This upright carries a robot arm between a foot plate and a top plate whose facing sides are 467 mm apart. Each plate is screwed to it with four M8 on a 40 mm square about its axis. On one side, a latch block needs M6 fixings 20 mm to each side of the centre line, at 91 and 115 mm above the lower end, and users want to hang cable clips and small boxes at any height.  The robot's brakes can bend or twist the upright with 268 N m, and it's carried by hand in and out of a van. 4,000 are needed a year.

Fixings at any height call for slots along the whole length, so an extruded profile does in one step what milling would do slowly. I choose 80 × 80 mm in 6063-T6, which puts the end screws 20 mm inside the faces. The outer walls give stiffness, and the hollow middle and corners save weight to carry.

Each side has two slots for 8 mm slot nuts, 40 mm apart. They match the latch block and leave the other sides free for accessories.

Four core holes of 6.8 mm run through on the 40 mm square. That is the tap drill for M8, so both ends are only sawn square at 467 mm and tapped 26 mm deep. Tipping about one edge, the most loaded screw takes 268,000 × 60 / (2 × (60² + 20²)) = 2.0 kN, modest for a long M8 thread in aluminium.

CAD program (CadQuery, mm):

```python
"""Column."""

import math
import cadquery as cq

STAND_HEIGHT = 500  # floor to the mounting face
FOOT_T = 10
COLUMN, SLOT_PITCH, SLOT_W = 80, 40, 8  # slot 8 profile
SLOT_LIP, SLOT_ROOM, SLOT_DEPTH, COLUMN_VOID, CORNER_VOID = 4.3, 20, 12.2, 26, 6
TOP_PLATE_T = 15
SHOE_T = 8  # the plate that closes the column's slots at the foot
COLUMN_L = STAND_HEIGHT - TOP_PLATE_T - FOOT_T - SHOE_T
COLUMN_THREAD = 26
THREAD = {2.5: (0.45, 2.05, 2.7), 3: (0.5, 2.5, 3.4), 4: (0.7, 3.3, 4.5), 5: (0.8, 4.2, 5.5), 6: (1, 5, 6.6), 8: (1.25, 6.8, 9), 10: (1.5, 8.5, 11)}


def polar(r, degrees):
    return r * math.cos(math.radians(degrees)), r * math.sin(math.radians(degrees))


def grid(dx, dy):
    return [(sx * dx / 2, sy * dy / 2) for sx, sy in ((1, 1), (-1, 1), (-1, -1), (1, -1))]


def column_section():
    """The profile's outline and its voids, as lists of corners."""
    face, lip, room, slot = COLUMN / 2, COLUMN / 2 - SLOT_LIP, SLOT_ROOM / 2, SLOT_W / 2
    half = [(face, slot + 0.6), (face - 0.6, slot), (lip, slot), (lip, room), (lip - 2.5, room), (face - SLOT_DEPTH, slot + 0.5)]
    side = [p for y in (-SLOT_PITCH / 2, SLOT_PITCH / 2) for p in [(x, y - w) for x, w in half] + [(x, y + w) for x, w in half[::-1]]]
    side += [(face - 4 + x, face - 4 + y) for x, y in (polar(4, angle) for angle in range(0, 91, 15))]
    corner = [(face - 5.5 + x, face - 5.5 + y) for x, y in grid(CORNER_VOID, CORNER_VOID)]
    arm = [(COLUMN_VOID / 2, -COLUMN_VOID / 2), (face - 18, -7), (face - 4, -7), (face - 4, 7), (face - 18, 7)]

    def turned(points, quarter):
        return turned([(-y, x) for x, y in points], quarter - 1) if quarter else points

    return [p for k in range(4) for p in turned(side, k)], [[p for k in range(4) for p in turned(arm, k)]] + [turned(corner, k) for k in range(4)]


rim, voids = column_section()
section = cq.Workplane("XY").polyline(rim).close()
for void in voids:
    section = section.polyline(void).close()
column = section.pushPoints(grid(SLOT_PITCH, SLOT_PITCH)).circle(THREAD[8][1] / 2).extrude(COLUMN_L)

for z in (0, COLUMN_L - COLUMN_THREAD):
    column = column.cut(
        cq.Workplane("XY", origin=(0, 0, z))
        .pushPoints(grid(SLOT_PITCH, SLOT_PITCH))
        .circle(4)
        .extrude(COLUMN_THREAD)
    )

result = column
```
